Background: a roller chain lifts a carriage inside a mast. A toothed steel comb grips the chain; the anchor ties this comb to the carriage and also trips the limit switches.

Datum: the chain's centre line at the comb's middle. "Out" is sideways, "behind" is toward the carriage.

- Comb: 6 mm thick, 42 mm high, centred on the datum, reaching 14 mm out.
- Carriage arm: a 6 mm upright plate. Its outer face is 6 mm out; its front edge is 24 mm behind.
- A chain keeper, 8 mm thick and 43 mm high, meets the anchor's inner face 11 to 19 mm behind.
- Two inductive switches, 4 mm range, have their faces 22 mm in front and their axes 10 mm out. They must trip when 40 mm below and 40 mm above the datum.
- Chain pull: 1,900 N at most.
- 200 a year.

All four neighbours can meet on one flat plate that lies against the arm's outer face. I laser cut it from 8 mm S235, which puts its middle 10 mm out, on the switches' axes.

The plate is 80 mm high, centred on the comb. Its lower and upper edges are thus 40 mm away, where the switches must trip. Its front edge reaches 20 mm ahead of the chain and passes the switch faces at 2 mm, half their range.

Toward the rear it runs to 55 mm, so it overlaps the arm by 31 mm for welding.

The comb goes through a slot of 6.3 x 42.3 mm and is welded there. The slot takes the lift in its end as well as in the weld. Above and below it 18.8 mm of plate remain: 1,900 N over 2 x 18.8 x 8 mm makes 6 MPa of shear. Size here comes from the switches, not from strength.

The model, in build123d:

```python
"""Chain anchor. x runs behind, y down and z out; the origin lies 6 mm out from the datum, on the face that meets the arm."""

import math
from build123d import *

TROLLEY_T = 8
ANCHOR_H = 80
COMB_T = 6
COMB_L = 42
CUT = Mode.SUBTRACT


def run(points, closed=False):
    """Edges from point to point; a third number rounds that corner."""
    spots, marks = [Vector(*p[:2]) for p in points], []
    for k, (p, here) in enumerate(zip(points, spots)):
        if len(p) < 3 or not p[2]:
            marks.append([here])
            continue
        back, on = (spots[k - 1] - here).normalized(), (spots[(k + 1) % len(spots)] - here).normalized()
        half = math.acos(back.dot(on)) / 2
        leg = p[2] / math.tan(half)
        marks.append([here + back * leg, here + (back + on).normalized() * (p[2] / math.sin(half) - p[2]), here + on * leg])
    edges = []
    for mark, following in zip(marks, marks[1:] + [marks[0] if closed else None]):
        if len(mark) == 3:
            edges.append(Edge.make_three_point_arc(*mark))
        if following and (following[0] - mark[-1]).length > 1e-6:
            edges.append(Edge.make_line(mark[-1], following[0]))
    return edges


def outline(*points):
    return Face(Wire(run(points, closed=True)))


def rectangle(x0, x1, y0, y1, r=0):
    return outline((x0, y0, r), (x1, y0, r), (x1, y1, r), (x0, y1, r))


def pad(face, start, end, plane=Plane.XY, mode=Mode.ADD):
    """Extrudes a sketch from start to end along the plane's normal."""
    extrude(plane.offset(start) * face, amount=end - start, dir=plane.z_dir, mode=mode)


def block(x0, x1, y0, y1, z0, z1, r=0, mode=Mode.ADD):
    pad(rectangle(x0, x1, y0, y1, r), z0, z1, mode=mode)


with BuildPart() as anchor:
    block(-20, 55, -ANCHOR_H / 2, ANCHOR_H / 2, 0, TROLLEY_T, 3)
    block(-COMB_T / 2 - 0.15, COMB_T / 2 + 0.15, -COMB_L / 2 - 0.15, COMB_L / 2 + 0.15, 0, TROLLEY_T, mode=CUT)

result = anchor.part
```
